Between the roll drive and the gripper of a robot's hand sits a hollow piece that carries everything on the hand and encloses the gripper's motor, 32 mm across. From the rear flange's shoulder at 0 to the gripper's shoulder at 136 mm, each neighbour enters it with a plug 49.7 mm square and 18 mm long, which has M4 threads on its left and right faces, 19 mm above and below the middle, at 9 and at 127 mm; a camera bracket is screwed on top with two M4 at 75 and 105 mm, a detector saddle below with two M4 at 80 and 112 mm, all on the centreline, and a connector with an M12 × 1.5 stem screws in below at 30 mm. Bending at the rear reaches 40 Nm, and ten are needed a year.

Two square plugs ask for a square tube, and stock tube of 60 × 60 × 5 mm has just the 50 mm inside that they need, with 0.15 mm of play on each side. That is the nominal size: extruded tube can be a few tenths off, more than this play, so the tube is bought first, and both plugs are milled to its measured inside less 0.3 mm. It is aluminium 6061-T6, sawn to 136 mm, drilled and tapped, with no milling.

Strength doesn't set the wall. Before the holes, 40 Nm / 18,000 mm³ is about 2 MPa. The threads do: bracket and saddle are screwed straight into the tube, and 5 mm gives an M4 just over one diameter of engagement. A thinner wall would need nuts or inserts.

Eight clearance holes of 4.5 mm, four on each side, take the screws into the plugs. Once the rear four are out and the tube is off its flange, the motor's wires are taken off the connector through the open end; with the front four out as well, the tube draws off the motor. The connector has an M12 × 1.5 thread in the underside, behind the motor, where its wires have room to bend.

The part in build123d (millimetres):

```python
"""Palm tube. x points to the right, y forward and z up; the rear flange's shoulder, 0 in the brief, lies at y = 100."""

from math import radians, sin, tan
from build123d import *

CLEAR = {3: 3.4, 4: 4.5, 5: 5.5, 6: 6.6, 8: 9, 10: 11}
GLAND_THREAD = 12
X = Vector(1, 0, 0)
Z = Vector(0, 0, 1)
CUT = Mode.SUBTRACT


def grid(xs, ys, zs):
    xs, ys, zs = (v if isinstance(v, (tuple, list)) else [v] for v in (xs, ys, zs))
    return [Vector(x, y, z) for x in xs for y in ys for z in zs]


def both(half, middle=0):
    return middle - half, middle + half


def shifted(points, by):
    return [Vector(p) + by for p in points]


def outline(*corners):
    """A face through corners (x, y) or (x, y, radius)."""
    if sum(a[0] * b[1] - a[1] * b[0] for a, b in zip(corners, corners[1:] + corners[:1])) < 0:
        corners = corners[::-1]
    points, turns = [Vector(*c[:2]) for c in corners], []
    for k, (p, c) in enumerate(zip(points, corners)):
        u, v = (points[k - 1] - p).normalized(), (points[(k + 1) % len(points)] - p).normalized()
        r, half = c[2] if len(c) > 2 else 0, radians(u.get_angle(v)) / 2
        turns.append((p + u * r / tan(half), p + (u + v).normalized() * (r / sin(half) - r), p + v * r / tan(half)) if r else (p,))
    edges = []
    for turn, following in zip(turns, turns[1:] + turns[:1]):
        if len(turn) == 3:
            edges.append(Edge.make_three_point_arc(*turn))
        if (turn[-1] - following[0]).length > 1e-6:
            edges.append(Edge.make_line(turn[-1], following[0]))
    return Face(Wire(edges))


def rectangle(xs, ys, r=0):
    return outline((xs[0], ys[0], r), (xs[1], ys[0], r), (xs[1], ys[1], r), (xs[0], ys[1], r))


def prism(sketch, span, plane=Plane.XY, mode=Mode.ADD):
    extrude(plane.offset(min(span)) * sketch, amount=abs(span[1] - span[0]), dir=plane.z_dir, mode=mode)


def holes(points, out, d, depth):
    """Holes into the face whose outward normal is out."""
    with Locations(*[Plane(p, z_dir=out) for p in points]):
        Cylinder(d / 2, depth, align=(Align.CENTER, Align.CENTER, Align.MAX), mode=CUT)


def box_section(w, h, wall, r):
    return rectangle(both(w / 2), both(h / 2), r) - rectangle(both(w / 2 - wall), both(h / 2 - wall), r - wall)


PALM = (60, 60, 5, 5)
PALM_Y = (100, 236)
PALM_SCREWS = [(y, z) for y in (PALM_Y[0] + 9, PALM_Y[1] - 9) for z in both(19)]
PALM_SOCKET, OPTICS_Y = Vector(0, 130, -PALM[1] / 2), 190
SADDLE_SCREWS = grid(0, (180, 212), -PALM[1] / 2)
OPTICS_ROWS = both(15)
OPTICS_SCREWS = grid(0, OPTICS_ROWS, 0)

face = PALM[0] / 2
with BuildPart() as part:
    prism(box_section(*PALM), (-PALM_Y[1], -PALM_Y[0]), Plane.XZ)
    for side in (1, -1):
        holes([(side * face, y, z) for y, z in PALM_SCREWS], X * side, CLEAR[4], PALM[2])
    holes(shifted(OPTICS_SCREWS, Vector(0, OPTICS_Y, face)), Z, 4, PALM[2])
    holes(SADDLE_SCREWS, -Z, 4, PALM[2])
    holes([PALM_SOCKET], -Z, GLAND_THREAD, PALM[2])

result = part.part
```
